An open-ended HTD 8M belt, 20 mm wide, needs each end gripped on a moving plate without damage to its teeth. From the plate's face, the belt's near edge is at 5 mm and a fixed rail-carrying arm at 30 mm. From the runner's middle, the runner reaches 28 mm up, and the belt's back starts at 37.5 mm with the teeth below it. The plate has two slots for M5 screws, 16 mm apart and 48 mm up. The clamps at the two ends of a belt face each other and are drawn together by an M6 screw to tension it. The drive's whole peak pull of 1050 N can pass through a single clamp. 160 clamps a year are needed.

The belt must be held by its teeth, because friction on its back would let it creep. Milling the true tooth form would need a special cutter. A row of round holes does the same job: six of 5.1 mm at 8 mm pitch, with a 2.5 mm slit along their upper side for the belt's back. The belt slides in sideways. At peak each tooth carries 1050 / 6 = 175 N of the pull. The tension left in the belt's slack strand comes on top: each 100 N of it adds 17 N a tooth.

The block is 6061, 48 mm long for the six teeth. It starts 30 mm up, just above the runner, and is 25 mm thick, so 5 mm remain to the arm. The holes and slit stop 4.5 mm from the plate, and that floor keeps the belt in line.

Two blind M5 threads, 12 mm deep, face the plate's slots. A 6.6 mm hole runs lengthwise for the tensioning screw, 20 mm above the line of pull.

The part in FreeCAD (millimetres):

```python
"""Belt clamp. x runs along the belt, y counts up from the runner's middle, and z counts from the plate's face towards the arm."""

import math
import FreeCAD as App
import Part
from FreeCAD import Vector

X = Vector(1, 0, 0)
Z = Vector(0, 0, 1)
ARM_W = 50
ARM_X = 1150
ARM_IN = ARM_X - ARM_W / 2
BELT_PITCH = 8
PULLEY_TEETH = 30
BELT_W = 20
BELT_X = 1110
PULLEY_R = PULLEY_TEETH * BELT_PITCH / math.tau
BELT_IN, GROOVE_R = PULLEY_R - 0.65, PULLEY_R - 1.5
RUNNER_H = 30
TROLLEY_OUT = ARM_IN - RUNNER_H
GRIP_L, GRIP_T, GRIP_Z, GRIP_SCREWS, GRIP_THREAD = 6 * BELT_PITCH, 25, (30, 65), [(-8, 48), (8, 48)], (5, 12)
GRIP_FLOOR = BELT_IN - 0.1
GRIP_SLIT = 2.5
GRIP_HOLE = 5.1
DRAW_AT = (58, 15)  # the screw that draws a belt's two clamps together: above the runner's middle, and off the plate
PITCH = {3: 0.5, 4: 0.7, 5: 0.8, 6: 1, 8: 1.25, 10: 1.5, 12: 1.75}
CLEAR = {3: 3.4, 4: 4.5, 5: 5.5, 6: 6.6, 8: 9, 10: 11, 12: 13.5, 16: 16.5}


def block(x, y, z):
    """A box; each size is (from, to), or a width about zero."""
    spans = [sorted(s) if isinstance(s, (tuple, list)) else (-s / 2, s / 2) for s in (x, y, z)]
    return Part.makeBox(*(s[1] - s[0] for s in spans), Vector(*(s[0] for s in spans)))


def drill(shape, d, depth, way, *points):
    return shape.cut([Part.makeCylinder(d / 2, depth, Vector(*p), way) for p in points])


def tap_blind(shape, d, depth, way, *points):
    """A blind thread, drilled three pitches deeper."""
    shape = drill(shape, d, depth, way, *points)
    return drill(shape, round(d - PITCH[d], 1), depth + 3 * PITCH[d], way, *points)


def on(points, z=0):
    return [(a, b, z) for a, b in points]


GRIP_TEETH = [(BELT_PITCH * (k - 2.5), GROOVE_R) for k in range(6)]
GRIP_DEPTH = GRIP_T - (BELT_X - BELT_W / 2 - TROLLEY_OUT - 0.5)

# one end of the belt slides in sideways, teeth and all
clamp = block(GRIP_L, GRIP_Z, (0, GRIP_T))
clamp = drill(clamp, GRIP_HOLE, GRIP_DEPTH, -Z, *on(GRIP_TEETH, GRIP_T))
clamp = clamp.cut(block(GRIP_L, (GRIP_FLOOR, GRIP_FLOOR + GRIP_SLIT), (GRIP_T - GRIP_DEPTH, GRIP_T)))
clamp = tap_blind(clamp, *GRIP_THREAD, Z, *on(GRIP_SCREWS))
clamp = drill(clamp, CLEAR[6], GRIP_L, X, (-GRIP_L / 2, *DRAW_AT))

result = clamp.removeSplitter()
Part.show(result)
```
